A studio microphone floats on elastic cords, and this is the fixed frame they hang from. Origin on the microphone's axis, in the frame's mid-plane; front is -Y.

- Eight vertical cord passes, their centres at (±57.5, -42), (±42, 37), (±59.6, -24) and (±59.6, 24) mm. The cord is 2.1 mm thick when stretched and must not slide under a 6.4 N difference in tension.
- Each pass pulls inward with up to 16 N.
- The microphone, 45 mm across, and two 7 mm posts at X = ±41 need at least 7 mm free all round. The front stays open.
- A steel swivel lug joins permanently at the middle of the rear; its pivot axis is parallel to X, at Y = 71.
- Width no more than 150 mm.
- Indoor use; 400 a year.

One bent rod does the whole job: a U, open at the front, in 10 mm S355 steel, which bends and welds well. It is 125 mm wide with 13 mm bends, and leaves 7.5 mm behind the microphone and 8 mm beside the posts.

The cords need no hooks. Each sits in a sawn slit 4 mm deep and 1.2 mm wide, which pinches the 2.1 mm cord. The mouths are rounded to 1.5 mm so that the edges do not cut it. The grip depends on friction and needs a pull test.

The slits in the rear bar are the weakest places. With every cord on one arm pulling straight inward, the moment there is about 2.4 N m, and the stress stays under 100 MPa. Paint goes on after welding.

The part in CadQuery (millimetres):

```python
"""Yoke."""

import cadquery as cq

SLIT_W = 1.2
YOKE_D = 10
YOKE_X = 57.5
YOKE_FRONT = -45
YOKE_BACK = 35
YOKE_R = 13
SEAT_DEPTH, SIDE_SEAT, BACK_SEAT = 4, 24, 42
MOUTH_D, MOUTH_R, MOUTH_Z = 4, 1.5, 3.6  # the cords leave the slits over rounded mouths
SEAT_IN = YOKE_D / 2 - SEAT_DEPTH
SEATS = {
    "end": cq.Location((YOKE_X, YOKE_FRONT + SEAT_DEPTH, 0), (0, 0, 1), -90),
    "back": cq.Location((BACK_SEAT, YOKE_BACK + SEAT_IN, 0), (0, 0, 1), 90),
    "front": cq.Location((YOKE_X + SEAT_IN, -SIDE_SEAT, 0)),
    "rear": cq.Location((YOKE_X + SEAT_IN, SIDE_SEAT, 0)),
}


def cord_seat():
    mouth = (
        cq.Sketch()
        .push([(MOUTH_D / 4, MOUTH_Z + MOUTH_R / 2)])
        .rect(MOUTH_D / 2, MOUTH_R)
        .reset()
        .push([(MOUTH_D / 2, MOUTH_Z)])
        .circle(MOUTH_R, mode="s")
        .reset()
    )
    plane = cq.Plane.named("YZ", origin=(SLIT_W / 2, 0, 0))
    round_end = cq.Workplane(plane).placeSketch(mouth).revolve(90, (0, 0, 0), (0, 1, 0))
    side = cq.Workplane(plane).placeSketch(mouth).extrude(SEAT_DEPTH)
    slit = cq.Workplane("XY").box(2 * SEAT_DEPTH, SLIT_W, 2 * YOKE_D, centered=(False, True, True))
    return (
        round_end.union(side)
        .mirror("XZ", union=True)
        .mirror("XY", union=True)
        .union(slit)
    )


path = (
    cq.Workplane("XY")
    .moveTo(0, YOKE_BACK)
    .lineTo(YOKE_X - YOKE_R, YOKE_BACK)
    .tangentArcPoint((YOKE_X, YOKE_BACK - YOKE_R), relative=False)
    .lineTo(YOKE_X, YOKE_FRONT)
)
yoke = cq.Workplane("YZ", origin=(0, YOKE_BACK, 0)).circle(YOKE_D / 2).sweep(path)

seat = cord_seat().val()
for place in SEATS.values():
    yoke = yoke.cut(cq.Workplane(obj=seat.moved(place)))

result = yoke.mirror("YZ", union=True)
```
